The lower half of the cover round a robot leg's metal hip arm. The arm carries the leg; this part hides it and keeps fingers out. 240 a year, indoors. Datum: swing axis; x along the arm, which rises at 25°, z square to it, in mm.

- Upper half: seam at z 0; outside a ball of radius 14.8 at x 0, then a cone from 14.3 at x 3.8 to 17.4 at x 55. Its 5 mm spigots, 1.2 long, with 1.6 pilot holes, stand at (13, −11) and (46.5, 12).
- Arm: underside z −9.2. The halves must grip it.
- Thigh: a ball of radius 15 at x 62, moving from 20° below level to 62° above. Its slot opens downward. In front of the ball its underside has a slit that takes in a guard when the leg is low: 15.1 to 18.2 from the ball's centre, y −5.8 to 9.8.
- Gear teeth: radius 13.6 about x 62, y 4.75 to 7.45.
- A 6 mm spring runs forward at y −1.7.
- A chassis finger 12 wide enters from behind, 8 to 10 below the swing point. The arm swings 15° to each side of it, and is stopped at 18°.
- A servo over x 23 to 47 gives off 1.3 W.

As a cover the sleeve can be light: nylon powder, printed with a 1 mm wall and painted. It stops 0.3 mm short of the seam, so the two screws pull the halves onto the arm and not onto each other. Two ribs 2 mm thick bear on the arm's underside. The screw heads sit 3.6 mm below the seam, in tubes that open downward.

The thigh's slot and the gear teeth would be within reach from below. A curved chin 2 mm thick therefore runs on under the ball, 0.6 mm from it, and ends 2.7 mm past the lift axis in a ramp that pushes skin away. A groove keeps 1 mm from the teeth, and a scallop in the chin clears the spring.

Under the servo are three slots of 15 × 2 mm. Air enters there and leaves at the mouth. The back of the ball is cut away for the chassis finger.

The model, in FreeCAD:

```python
"""Lower sleeve."""

import math
import FreeCAD as App
import Part
from FreeCAD import Vector

SLOPE = 25  # the sleeves rise at this angle
SLEEVE = 62
GAP = 0.6  # between shells that move on each other
TAB_Z = (-5.5, -4.3)
MODULE = 0.8
WHEEL_TEETH = 32
SECTOR_Z = (0.75, 3.45)
PIVOT_HEAD = (4.8, 1)
BEARING_W = 3
FLANGE_W = 0.6
SERVO_Y = 4  # top of the lift servo, beside the leg's middle plane
SPRING_Y = -1.7
SPRING_D = 6
CLEAR = 2.4
SPOT = 4.6
BOSS_D, TUBE_D, SPIGOT_H, SEAT = 5, 7.4, 1.2, 3.6  # the bosses that draw two halves together; the screw's head lies SEAT under the seam
WALL, LIGHT_WALL = 1.2, 1  # the lighter one for the sleeves, which are covers
ROOT_R, ROOT_BACK = 14.8, -5.2  # the ball that closes the body's opening
SLEEVE_NECK, SLEEVE_MOUTH, RIM_R = (3.8, 14.3), (56, 17.4), 0.9
SLEEVE_SCREWS = [(13, -11, 0), (46.5, 12, 0)]
TOOTH_GAP = 1  # a groove in the sleeve's lip keeps so far from the lift sector's teeth
CHIN_T, CHIN_X, CHIN_Y, CHIN_SCALLOP = 2, 2.7, (-5.2, 9.2), 0.5  # a guard under the ball covers its slot and the teeth, and ends so far past the lift axis
VENT, VENTS = (15, 2), [(31, -3.6), (31, 0), (31, 3.6)]  # air comes in under the lift servo, and rises out of the mouth
YOKE_Y = (-7.2, 3.8)
YOKE_Z = (-9.2, 5.4)
WINDOW_PLAY = 0.15
YOKE_LUGS, LUG_L, LUG_TOP, LUG_GRIP = (21, 45), 3, 9.3, 1.8  # the upper sleeve half is keyed on them
CLAMP_GAP = 0.3  # the sleeve's halves stay so far apart, and its screws draw them onto the yoke
BALL_R = 15
NEST = 0.3
PLATE_GAP = 16
WAIST_W = 8


def sin(angle):
    return math.sin(math.radians(angle))


def cos(angle):
    return math.cos(math.radians(angle))


def leg_of(radius, x):
    """The other leg of a right triangle: a ball's radius at x from its centre."""
    return math.sqrt(round(radius**2 - x**2, 9))


def across(width, middle=0):
    return middle - width / 2, middle + width / 2


def grown(span, by):
    return span[0] - by, span[1] + by


def block(x, y, z):
    return Part.makeBox(x[1] - x[0], y[1] - y[0], z[1] - z[0], Vector(x[0], y[0], z[0]))


def round_z(d, z, x=0, y=0):
    return Part.makeCylinder(d / 2, z[1] - z[0], Vector(x, y, z[0]))


def outline(runs, point):
    """A face from runs of points: three make an arc. Gaps between runs are closed by lines."""
    edges = []
    for run, following in zip(runs, [*runs[1:], runs[0]]):
        p = [point(*q) for q in run]
        if len(p) == 3:
            edges.append(Part.Arc(*p).toShape())
        start = point(*following[0])
        if (p[-1] - start).Length > 1e-6:
            edges.append(Part.makeLine(p[-1], start))
    return Part.Face(Part.Wire(edges))


def corners(*points):
    return [[p] for p in points]


def turned_x(*runs):
    """Revolved about x from runs of (x, radius)."""
    return outline(runs, lambda x, r: Vector(x, 0, r)).revolve(Vector(0, 0, 0), Vector(1, 0, 0), 360)


def ball_run(centre, radius, start, end):
    """The arc of a ball's outline between two stations."""
    return [(x, leg_of(radius, x - centre)) for x in (start, (start + end) / 2, end)]


def tip_radius(teeth):
    return MODULE * (teeth / 2 + 1)


def upright(shape):
    """Placed in the hip's level frame, seen from the sleeve."""
    return shape.rotated(Vector(0, 0, 0), Vector(0, 1, 0), SLOPE)


def draw_bosses(screws):
    """What a pair of halves keeps of its room for the screws, which are given by their points in the seam: tubes below it, bosses above."""
    return [s for x, y, z in screws for s in (round_z(TUBE_D, (-20, z), x, y), round_z(BOSS_D, (z, 20), x, y))]


def lower_screw_features(screws, gap=0):
    return [
        round_z(d, (z + low, z + high), x, y)
        for x, y, z in screws
        for d, (low, high) in ((BOSS_D + GAP, (-SPIGOT_H - gap, 1)), (CLEAR, (-SEAT, 0)), (SPOT, (-20, -SEAT)))
    ]


HUB_H = PLATE_GAP / 2 - FLANGE_W  # the swing bearings' inner faces lie so far above and below the hip
PIVOT_TOP = HUB_H + BEARING_W  # here the swing pin's head lies on the upper one
PLATE_Y = SERVO_Y + TAB_Z[1], YOKE_Y[1]  # the lift servo's tabs lie on this plate
CHIN_R = BALL_R + GAP, BALL_R + GAP + CHIN_T


def tooth_way():
    """What the lift sector's teeth sweep, with their gap."""
    tip, (near, far) = tip_radius(WHEEL_TEETH), (SERVO_Y + z for z in SECTOR_Z)
    corner = [(tip + TOOTH_GAP * cos(angle), far + TOOTH_GAP * sin(angle)) for angle in (0, 45, 90)]
    runs = [*corners((0, near), (tip + TOOTH_GAP, near)), corner, [(0, far + TOOTH_GAP)]]
    profile = outline(runs, lambda r, y: Vector(SLEEVE, y, -r))
    return profile.revolve(Vector(SLEEVE, 0, 0), Vector(0, 1, 0), 360)


def sleeve_shell():
    neck_x, (mouth_x, mouth_r) = SLEEVE_NECK[0], SLEEVE_MOUTH
    lip_r = leg_of(BALL_R + GAP, SLEEVE - mouth_x + 1)
    root, inner = ball_run(0, ROOT_R, -ROOT_R, neck_x), ball_run(0, ROOT_R - LIGHT_WALL, LIGHT_WALL - ROOT_R, neck_x)
    rim = [(mouth_x - RIM_R, mouth_r), (mouth_x - RIM_R * (1 - sin(45)), mouth_r - RIM_R * (1 - sin(45))), (mouth_x, mouth_r - RIM_R)]
    pad_y = grown(PLATE_Y, WINDOW_PLAY + WALL)

    room = turned_x(inner, *corners((mouth_x - 4, mouth_r - LIGHT_WALL - 0.2), (mouth_x - 2.2, lip_r), (mouth_x - 1, lip_r), (mouth_x + 1, lip_r + 2.4), (mouth_x + 1, 0)))
    room = room.cut(draw_bosses(SLEEVE_SCREWS))
    room = room.cut(upright(round_z(PIVOT_HEAD[0], (PIVOT_TOP + PIVOT_HEAD[1] + NEST, 25))))  # keeps the swing pin down
    for x, length in zip(YOKE_LUGS, (2, LUG_L + 2 * (WINDOW_PLAY + WALL))):
        room = room.cut(block(across(length, x), pad_y, (LUG_TOP - LUG_GRIP, 20)))
        room = room.cut(block(across(2, x), (pad_y[0], PLATE_Y[1]), (-20, YOKE_Z[0])))

    shell = turned_x(root, rim, [(mouth_x, 0)]).cut(room)
    shell = shell.cut(upright(block((-20, ROOT_BACK), (-20, 20), (-20, 20))))
    shell = shell.cut(upright(block((-20, -0.8), (-20, -WAIST_W / 2), (2, 20))))  # ways for the leads, for the upper plate's finger, and for the lower one's
    shell = shell.cut(upright(block((-20, -2.8), across(23), (4.5, PIVOT_TOP + 0.4))))
    shell = shell.cut(upright(block((-20, -2.8), across(19), (-PIVOT_TOP - 0.4, -HUB_H))))
    return shell.removeSplitter()


def vent(x, y):
    length, width = VENT
    r = width / 2
    far = length / 2 - r
    runs = [
        [(x + far, y - r), (x + far + r, y), (x + far, y + r)],
        [(x - far, y + r), (x - far - r, y), (x - far, y - r)],
    ]
    return outline(runs, lambda u, v: Vector(u, v, YOKE_Z[0])).extrude(Vector(0, 0, -10))


(inner, outer), start, end = CHIN_R, SLEEVE_MOUTH[0] - 1.5, SLEEVE + CHIN_X
chin = turned_x(ball_run(SLEEVE, inner, start, end), [(end, leg_of(inner + GAP, CHIN_X))], ball_run(SLEEVE, outer, end - CHIN_T, start))  # its end is a ramp that pushes skin away

half = sleeve_shell().common(block((-20, 100), (-20, 20), (-20, -CLAMP_GAP)))
half = half.cut(lower_screw_features(SLEEVE_SCREWS, CLAMP_GAP))
half = half.fuse(chin.common(block((0, 100), CHIN_Y, (-20, 0)))).removeSplitter()
half = half.cut([tooth_way(), round_z(SPRING_D + 2, (-20, 0), SLEEVE + CHIN_SCALLOP + SPRING_D / 2 + 1, SPRING_Y)])  # the scallop clears the lift spring
half = half.cut([vent(x, y) for x, y in VENTS])

result = half.removeSplitter()
Part.show(result)
```
